A toy figure's head is a wheel seen face on, and it needs a soft tyre.
- Datum: the wheel's axis and mid-plane. The rim's seat is 27.6 mm in diameter and runs 8.7 mm to each side of the mid-plane.
- At each side a flange, 30.4 mm in diameter, ends 10 mm from the mid-plane.
- The neck below comes within 21 mm of the axis, and the tyre must clear it.
- The head should look 35 to 40 mm across, and no hard rim edge may stand proud of the tyre.
- A child of eight stretches it on and takes it off by hand; it must stay on in play.
- It carries no load beyond handling. 20,000 a year.

The tyre must pass a 30.4 mm flange and then sit on 27.6 mm. That is a stretch of about 10 percent, easy for TPE and impossible for a rigid plastic. TPE also runs on an ordinary moulding machine.

Only two beads, each 2.4 mm wide, touch the seat, just inside the flanges. Between them the wall is 2.4 mm thick and stands clear of the rim, which keeps the tyre soft to stretch and saves material. The sides reach 11 mm from the mid-plane, so they cover each flange edge by 1 mm.

The outside is 37 mm across, which leaves 2.5 mm to the neck. Four grooves 0.7 mm deep and 30 notches along each edge make the tread. Two slides form the grooves, and the finished tyre is stripped off its core, which its softness allows.

The model, in CadQuery:

```python
"""Tyre."""

import cadquery as cq

WALL = 1.2
END_PLAY = 0.1
RIM_D, RIM_W, RIM_SEAT_D = 30.4, 20, 27.6
TYRE_D, TYRE_W, TYRE_WALL, TYRE_SHOULDER = 37, 22, 2.4, 2.4
TREAD_W, TREAD_H, TREAD_PITCH, TREAD_GROOVES = 1.1, 0.7, 3, 4
NOTCH_W, NOTCH_L, NOTCH_H, NOTCHES = 1.6, 3.6, 1.2, 30


def turned(*profile):
    """A solid of revolution about z, from (radius, z) corners."""
    return cq.Workplane("XZ").polyline(profile).close().revolve(360, (0, 0, 0), (0, 1, 0))


def mirrored(*profile):
    """A profile above z = 0, continued by its mirror image below."""
    return (*profile, *((r, -z) for r, z in reversed(profile) if z))


r, half, seat, flange = TYRE_D / 2, TYRE_W / 2, RIM_SEAT_D / 2 - 0.02, RIM_D / 2 + END_PLAY
bead = RIM_W / 2 - WALL - 0.15
part = turned(*mirrored((r - TYRE_WALL, bead - TYRE_WALL - 1), (seat + 1, bead - TYRE_WALL), (seat, bead - TYRE_WALL), (seat, bead), (flange, bead),
                        (flange + 0.1, half - 0.4), (r - 1.9, half), (r - 0.7, half - 0.9), (r, half - TYRE_SHOULDER)))
for k in range(TREAD_GROOVES):
    z = (k - (TREAD_GROOVES - 1) / 2) * TREAD_PITCH
    part = part.cut(turned((r + 1, z - TREAD_W), (r - TREAD_H, z - TREAD_W / 3), (r - TREAD_H, z + TREAD_W / 3), (r + 1, z + TREAD_W)))
for z in (half, -half):
    notches = cq.Workplane("XY", origin=(0, 0, z)).polarArray(r, 0, 360, NOTCHES).box(2 * NOTCH_H, NOTCH_W, 2 * NOTCH_L)
    part = part.cut(notches)

result = part
```
